On the right of a robotic mower's nose, this part carries one of the two strips through which the dock charges it. Datum: ground under the rear axle; x left, y rearward, z up, mm.

- Strip: bronze, 0.8 thick. Its live face, 46 long and 3.2 high, looks outward at x -62.6, centred at y -457, z 211.5, and falls 6.6° toward the front with the tower's top. Behind it a 6.3 wide blade runs 26 inward for a push-on terminal.
- Support: a hollow plastic tower whose flank leans 6.5° and whose top edge is cut open here. A boss inside ends at z 197.8 and takes a 4.2 screw from below at (-35,-473).
- The dock's contact presses inward with 10 N and slides along the strip at every docking.
- 21 V, 2.2 A; rain and sun.
- 60,000 a year.

A strip that is rubbed at every docking must not work loose, so the holder is moulded over it. ASA insulates and stands the sun. The plastic grips the strip round its blade, and the blade's end stays bare inside the tower for the terminal.

Outside, a rail, 54 long at its face, frames the strip. The live face stands 0.3 proud of it, so the dock's contact meets metal and not plastic. The strip falls 5.3 over its length, more than its own height, so a thin contact that slides level is on metal for 28 of the 46 at most. Centred on the strip's height, a contact must be over 2.1 high to touch metal all the way; 6 high leaves 2 for error up or down. Below the rail a flared cheek lies along the tower's flank, hollowed from behind to keep its wall thin. The back follows the tower with 0.15 of play, so the 10 N passes straight into the flank.

One screw is enough. A tab 13 wide and 2.8 thick reaches inward under the tower's top and ends in an open slot. The holder slides in from the side, and the screw clamps the tab to the boss.

CAD program (CadQuery, mm):

```python
"""Right strip holder."""

import math
import cadquery as cq

DRAFT = 1.0         # degrees, on moulded walls
SLIGHT = 0.5        # on the tab


def lean(height, angle=DRAFT):
    return abs(height) * math.tan(math.radians(angle))


def polar(r, angle):
    return r * math.cos(math.radians(angle)), r * math.sin(math.radians(angle))


def oblong(w, h, r=0, x=0, y=0):
    return [(x + i * w / 2, y + j * h / 2, r) for i, j in ((1, -1), (1, 1), (-1, 1), (-1, -1))]


def outline(corners, grow=0.0):
    """A wire through corners (x, y) or (x, y, radius), grown all round by grow."""
    spots = [cq.Vector(c[0], c[1]) for c in corners]
    ways = [(b - a) for a, b in zip(spots, spots[1:] + spots[:1])]
    sense = math.copysign(1, sum(p.cross(w).z for p, w in zip(spots, ways)))
    bends = []
    for k, p in enumerate(spots):
        u, v = ways[k - 1].normalized(), ways[k].normalized()
        turn = math.atan2(u.cross(v).z, u.dot(v))
        if abs(turn) < 1e-4:
            continue
        p = p + cq.Vector(u.y + v.y, -u.x - v.x) * (sense * grow / (1 + u.dot(v)))
        slant, r = abs(math.tan(turn / 2)), corners[k][2] if len(corners[k]) > 2 else 0
        if r:
            r = max(min(r, 0.47 * min(ways[k - 1].Length, ways[k].Length) / slant) + grow * sense * math.copysign(1, turn), 0.3)
        bends.append((p - u * (r * slant), p + (v - u).normalized() * (r * (1 / math.cos(turn / 2) - 1)), p + v * (r * slant)) if r else (p,))
    edges = []
    for bend, following in zip(bends, bends[1:] + bends[:1]):
        edges += [cq.Edge.makeThreePointArc(*bend)] if len(bend) > 1 else []
        edges.append(cq.Edge.makeLine(bend[-1], following[0]))
    return cq.Wire.assembleEdges(edges)


def stacked(*levels, on=cq.Plane.XY()):
    """A ruled loft through levels (corners, height, grow)."""
    return cq.Solid.makeLoft([outline(corners, grow).moved(on.location * cq.Location((0, 0, z))) for corners, z, grow in levels], True)


def block(corners, z0, z1, grow=0.0, draft=DRAFT, on=cq.Plane.XY()):
    """An outline drawn out from z0 to z1, narrowing by its draft."""
    if not draft:
        return cq.Solid.extrudeLinear(outline(corners, grow).moved(on.location * cq.Location((0, 0, z0))), [], on.zDir * (z1 - z0))
    return stacked((corners, z0, grow), (corners, z1, grow - lean(z1 - z0, draft)), on=on)


def bspline(poles):
    """A wire along the cubic spline with these poles and evenly spaced knots."""
    spans = len(poles) - 3
    knots = [0] * 3 + list(range(spans + 1)) + [spans] * 3
    points = []
    for u in range(spans):
        d = list(poles[u:u + 4])
        for r in (1, 2, 3):
            for j in range(3, r - 1, -1):
                f = (u - knots[u + j]) / (knots[u + j + 4 - r] - knots[u + j])
                d[j] = d[j - 1] * (1 - f) + d[j] * f
        points.append(d[3])
    points.append(poles[-1])
    ends = [(poles[1] - poles[0]) * 3, (poles[-1] - poles[-2]) * 3]
    edge = cq.Edge.makeSpline(points, tangents=ends, parameters=[float(u) for u in range(spans + 1)], scale=False)
    return cq.Wire.assembleEdges([edge])


def surface(wires):
    """A smooth face through open wires."""
    return next(f for f in cq.Solid.makeLoft(wires).Faces() if f.geomType() == "BSPLINE")


SIDE = cq.Plane.YZ()     # sketches in (y, z), drawn out along x
FRONT = cq.Plane.XZ()    # sketches in (x, z), drawn out along -y
WALL = 2.8          # thickness of the tab
HEM_Z = 30          # the skin's lines start here, under all its edges
CROWN = 0.0006      # the back drops by CROWN x^2 to each side
BACK = [(-560, 113), (-425, 204), (-330, 236), (-200, 255), (-70, 258), (70, 248), (220, 225)]   # y, z along the middle
LINES = [
    (0, (0, -528), (0, -525, 108), (0, -519, 128), (0, -518, 141), (0, -497), (0, -485), (0, -475), (0, -467), (0, -460), -445),
    (0, (90, -519), (88, -516, 107), (86, -510, 128), (85, -509, 142), (73, -487), (56, -479), (42, -471), (31, -465), (22, -458), -441),
    (0, (181, -488), (178, -485, 106), (175, -478, 128), (173, -476, 145), (158, -460, 172), (124, -450, 186), (88, -444), (62, -442), (45, -440), -430),
    (0, (244, -439), (241, -436, 103), (235, -430, 124), (228, -426, 147), (208, -418, 173), (174, -410, 194), (120, -403, 208), (84, -402), (64, -402), -402),
    (0, (266, -379), (264, -378, 99), (258, -375, 120), (245, -373, 151), (226, -369, 170), (197, -363, 197), (140, -358, 218), (100, -356, 220), (87, -356), -356),
    (0, (271, -316), (268, -316, 94), (263, -315, 109), (249, -314, 158), (231, -314, 171), (206, -311, 200), (156, -308, 221), (115, -308, 217), (97, -306), -306),
    (5, (271, -258), (267, -258, 90), (256, -259, 102), (244, -263, 163), (223, -269, 175), (203, -271, 199), (169, -269, 217), (135, -263, 210), (104, -262), -262),
    (5, (266, -182), (261, -188, 98), (195, -203, 113), (190, -203, 181), (176, -204, 194), (170, -208, 199), (164, -211, 202), (157, -213, 205), (108, -214), -214),
    (4, (215, -146), (208, -154, 108), (192, -171, 118), (187, -171, 189), (172, -173, 204), (164, -174, 210), (156, -175, 216), (146, -176, 224), (112, -176), -176),
    (5, (197, -140), (195, -140, 109), (193, -139, 121), (188, -136, 200), (173, -137, 216), (162, -138, 224), (150, -137, 233), (137, -137, 239), (113, -137), -137),
    (0, (228, -108), None, None, (221, -103, 226), (204, -103, 242), (187, -103, 251), (163, -103, 259), (137, -103, 241), (113, -103), -103),
    (5, (269, -61), None, None, (261, -55, 258), (243, -55, 270), (218, -56, 276), (183, -56, 278), (136, -56, 240), (112, -56), -56),
    (0, (270, 0), None, None, (263, 0, 260), (245, 0, 272), (219, 0, 278), (182, 0, 280), (132, 0, 239), (111, 0), 0),
    (4, (266, 57), None, None, (259, 54, 253), (242, 52, 266), (214, 54, 274), (177, 56, 273), (127, 54, 237), (109, 54), 54),
    (0, (216, 128), None, None, (210, 123, 211), (200, 103, 255), (183, 101, 261), (160, 100, 258), (120, 100, 236), (104, 100), 96),
    (0, (170, 179), None, None, (165, 173, 203), (153, 138, 250), (143, 136, 250), (130, 133, 244), (110, 134, 233), (96, 130), 118),
    (5, (117, 213), None, None, (112, 206, 200), (96, 180), (88, 174), (80, 169), (70, 164), (58, 158), 132),
    (0, (61, 220), None, None, (58, 214, 200), (50, 189), (45, 183), (40, 177), (34, 171), (28, 165), 140),
    (0, (0, 222), None, None, (0, 216, 200), (0, 191), (0, 185), (0, 179), (0, 173), (0, 166), 144),
]
BLENDS = [0, 4, 5, 4, 4, 0, 0, 9, 6, 0, 0]   # width of each line's blend; 0 is a flowing line


def back_z(x, y):
    """Height of the back, on a smooth curve through BACK."""
    k = min(max(sum(b[0] < y for b in BACK) - 1, 0), len(BACK) - 2)
    rate = [(b[1] - a[1]) / (b[0] - a[0]) for a, b in zip(BACK, BACK[1:])]
    slope = [rate[0], *((p + q) / 2 for p, q in zip(rate, rate[1:])), rate[-1]]
    (y0, z0), (y1, z1) = BACK[k], BACK[k + 1]
    return hermite(z0, slope[k] * (y1 - y0), z1, slope[k + 1] * (y1 - y0), (y - y0) / (y1 - y0)) - CROWN * x * x


def hermite(a, da, b, db, t):
    return a * ((1 + 2 * t) * (1 - t) ** 2) + da * (t * (1 - t) ** 2) + b * (t * t * (3 - 2 * t)) + db * (t * t * (t - 1))


def on_back(x, y):
    return cq.Vector(x, y, back_z(x, y))


def padded(rows):
    """The rows with their mirrored neighbours across the middle."""
    return [[cq.Vector(-p.x, p.y, p.z) for p in rows[1]], *rows, [cq.Vector(-p.x, p.y, p.z) for p in rows[-2]]]


def skin_net():
    """The lines as a net, three rows to a station."""
    rows = []
    for _, hem, *lines, middle in LINES:
        hem, edge = cq.Vector(*hem, HEM_Z), lines[-1]
        wall = [hem + (cq.Vector(*lines[2]) - hem) * f for f in (0.4, 0.55)]
        row = [wall[k] if p is None else cq.Vector(*p) if len(p) == 3 else on_back(*p) for k, p in enumerate(lines)]
        rows.append([hem, *row, cq.Vector(edge[0] / 2, (edge[1] + middle) / 2), cq.Vector(0, middle)])
    rows, net = padded(rows), []

    def way(i, j, side):
        before, after = rows[i][j] - rows[i - 1][j], rows[i + 1][j] - rows[i][j]
        smooth = before.normalized() * after.Length + after.normalized() * before.Length
        return ((before, after)[side] if j < LINES[i - 1][0] or smooth.Length < 1e-6 else smooth).normalized()

    for i in range(1, len(LINES)):
        for t in (0, 1 / 3, 2 / 3):
            net.append([hermite(a, way(i, j, 1) * (b - a).Length, b, way(i + 1, j, 0) * (b - a).Length, t) for j, (a, b) in enumerate(zip(rows[i], rows[i + 1]))])
    net.append(rows[-2])
    return [[*r[:8], on_back(r[8].x, r[8].y), cq.Vector(r[9].x, r[9].y, back_z(0, r[9].y)), on_back(0, r[10].y)] for r in net]


def meridian(row, blends):
    """One section from the hem to the middle: straight between creases, blended at them."""
    poles = []
    for j, (p, r) in enumerate(zip(row, blends)):
        poles += [p + (row[k] - p) * min(r / (row[k] - p).Length, 1 / 3) if k != j else p for k in (j - 1, j, j + 1)] if r else [p]
    return poles


def make_skin():
    """The left half of the skin, as a face."""
    net = padded([meridian(row, BLENDS) for row in skin_net()])
    rows = [[(a + b * 4 + c) * (1 / 6) for a, b, c in zip(*net[k:k + 3])] for k in range(len(net) - 2)]
    return surface([bspline(row) for row in rows])


SKIN = make_skin()
TOWER = (58.5, -509, -356)     # half its width and its front, at the foot; its rear
TOWER_FOOT, TOWER_CORNER = 145, 13
TOWER_LEAN, TOWER_EDGE, TOWER_BLEND = (6.5, 10), (7, 17), (9, 3.5)     # at its sides and at its front
TOWER_TOP = cq.Plane((0, -430, 218), (1, 0, 0), (0, -0.115, 1))
HOLDER_AT = (35, -473, 195)     # the holder's screw
RAIL = [(45, -63, 1, -10, 2.2), (53, -62.5, 0.5, -9.8, 2), (62.3, -56, -2, -8.6, -0.2)]     # x; y and z from and to, on the tower's top
STRIP = (46, 3.2, 0.8)          # the charging strip's face: long, high, thick
STRIP_TAIL, STRIP_REACH, STRIP_BEND = 6.3, 26, 1.6    # a tab 6.3 x 0.8 to IEC 61210 for a push-on terminal
TAB_HOLE, TAB_HOLE_AT, TAB_CORNER = 1.7, 4.3, 1       # the terminal latches in this hole
STRIP_AT = (RAIL[-1][0] + 0.3, -28, -7.6)


def skin_z(x, y):
    x = max(x, 0.001)     # just off the edge along the middle
    line = cq.Edge.makeLine(cq.Vector(x, y, 0), cq.Vector(x, y, 400))
    return sorted(v.Z for v in line.split(SKIN).Vertices())[-2]


def tower_rim(k, side, front, r):
    """Station k round half the tower, from its front to its rear, so far out at the side and the front."""
    w, f = TOWER[0] + side, TOWER[1] - front
    if k <= 6:
        return (w - r) * k / 6, f
    if k <= 10:
        i, j = polar(r, 22.5 * (k - 10))
        return w - r + i, f + r + j
    return w, f + r + (TOWER[2] - f - r) * (k - 10) / 18


def tower(depth):
    """The charging tower with its blend into the nose, or what lies depth inside it."""
    up, meridians = TOWER_TOP.zDir, []
    roof = TOWER_TOP.origin - up * depth
    top_z = lambda y: roof.z - (y - roof.y) * up.y / up.z
    for k in range(29):
        def at(z, out=(0, 0), r=TOWER_CORNER):
            return cq.Vector(*tower_rim(k, *[o - depth - (z - TOWER_FOOT) * lean(1, a) for o, a in zip(out, TOWER_LEAN)], r - depth / 2), z)

        x, y = tower_rim(k, 0, 0, TOWER_CORNER)
        top, front = top_z(y + 6 * (k < 14)), min(max((10 - k) / 4, 0), 1)
        high = max(top - skin_z(x, y) + depth, 8)
        foot, edge = top - high, min(TOWER_EDGE[0] + (TOWER_EDGE[1] - TOWER_EDGE[0]) * front - depth, high / 2)
        toe = at(foot, TOWER_BLEND, TOWER_CORNER + 4)
        toe = cq.Vector(toe.x, toe.y, min(skin_z(toe.x, toe.y) - depth * 1.3, foot) - 1.5)
        crest = [at(top), at(top, [depth - e for e in TOWER_EDGE], TOWER_CORNER - 3)]
        meridians.append(bspline([
            cq.Vector(toe.x, toe.y, 122 + depth), toe - cq.Vector(0, 0, 8), toe, toe,
            at(foot + 0.5), at(foot + min(9, high / 3)), at(top - edge),
            *[cq.Vector(p.x, p.y, top_z(p.y)) for p in crest],
        ]))
    half = surface(meridians)
    sides = [half, half.mirror("YZ")]
    rims = [[min(side.Edges(), key=key) for side in sides] for key in (lambda e: e.BoundingBox().zmax, lambda e: -e.BoundingBox().zmin, lambda e: -e.BoundingBox().ymin)]
    low, high = [cq.Edge.makeLine(*[max(e.Vertices(), key=lambda v: v.Y).Center() for e in rim]) for rim in rims[:2]]
    caps = [cq.Face.makeFromWires(cq.Wire.assembleEdges([*rim, *ends])) for rim, ends in zip(rims, ([low], [high], [low, high]))]
    return cq.Solid.makeSolid(cq.Shell.makeShell([*sides, *caps])).fix()


def make_charging_strip():
    """The face looks along +x from the origin; the blade runs inward."""
    long, high, t = STRIP
    rise = STRIP_BEND + t + 0.3
    blade = [(-STRIP_REACH, 0), (0, 0, STRIP_BEND + t), (0, rise + high), (-t, rise + high), (-t, t, STRIP_BEND), (-STRIP_REACH, t)]
    return (
        cq.Workplane(obj=block(blade, -STRIP_TAIL / 2, STRIP_TAIL / 2, 0, 0, FRONT))
        .union(block(oblong(long, high, 0.8, 0, rise + high / 2), -t, 0, 0, 0, SIDE))
        .edges("|Z").edges("<X").chamfer(TAB_CORNER)
        .cut(cq.Workplane("XY").center(TAB_HOLE_AT - STRIP_REACH, 0).circle(TAB_HOLE / 2).extrude(2 * t, both=True))
    )


STRIP_PLACE = TOWER_TOP.location * cq.Location(STRIP_AT)
HOLDER_FACE = [(-434, 212), (-489, 205), (-496, 161, 6), (-426, 203, 3)]
HOLDER_FLARE = [[(-431, 211, 3), (-488, 190, 14), (-494, 162, 5), (-427, 204, 3)], [(-438, 202.5, 1.5), (-481, 176, 4), (-484, 170.5, 2), (-435.5, 199.5, 1.5)]]
HOLDER_HOLLOW = [[(-432.5, 207.5, 1), (-485, 187.5, 6), (-489.5, 167.7, 2), (-430.5, 204.7, 1)], [(-440.2, 200.3, 0.4), (-479.3, 177.6, 2), (-481.5, 173.4, 0.8), (-439.4, 199.2, 0.4)]]


def make_left_strip_holder():
    rail, top = [(oblong(y1 - y0, z1 - z0, 2.5, (y0 + y1) / 2, (z0 + z1) / 2), x, 0) for x, y0, y1, z0, z1 in RAIL], TOWER_TOP.location
    x, y, z = HOLDER_AT
    return (
        cq.Workplane(obj=block(HOLDER_FACE, RAIL[0][0], 66, 0.3, DRAFT, SIDE))
        .intersect(cq.Workplane(obj=tower(-2.2)))
        .union(stacked((HOLDER_FLARE[0], 50, 0), (HOLDER_FLARE[1], 69, 0), on=SIDE))
        .union(stacked(*rail, on=SIDE).moved(top))
        .cut(cq.Workplane(obj=tower(-0.15)))
        .cut(stacked((oblong(59, 5.8, 1, -30.5, -3.1), 44, 0), (oblong(52, 3.8, 1, -29.5, -3.6), 59.3, 0), on=SIDE).moved(top))
        .cut(stacked((HOLDER_HOLLOW[0], 50, 0), (HOLDER_HOLLOW[1], 65.5, 0), on=SIDE))
        .union(block(oblong(13, WALL, 0, y, z + WALL / 2), 54, x - 6, lean(54 - x, SLIGHT) - 0.02, SLIGHT, SIDE))    # the tab under the tower's top
        .cut(block([(x - 7, y - 2.5), (x + 2.3, y - 2.3, 2), (x + 2.3, y + 2.3, 2), (x - 7, y + 2.5)], z - 1, z + 4, 0, 0))
        .cut(cq.Workplane(obj=make_charging_strip().val().moved(STRIP_PLACE)))
    )


result = make_left_strip_holder().mirror("YZ")
```
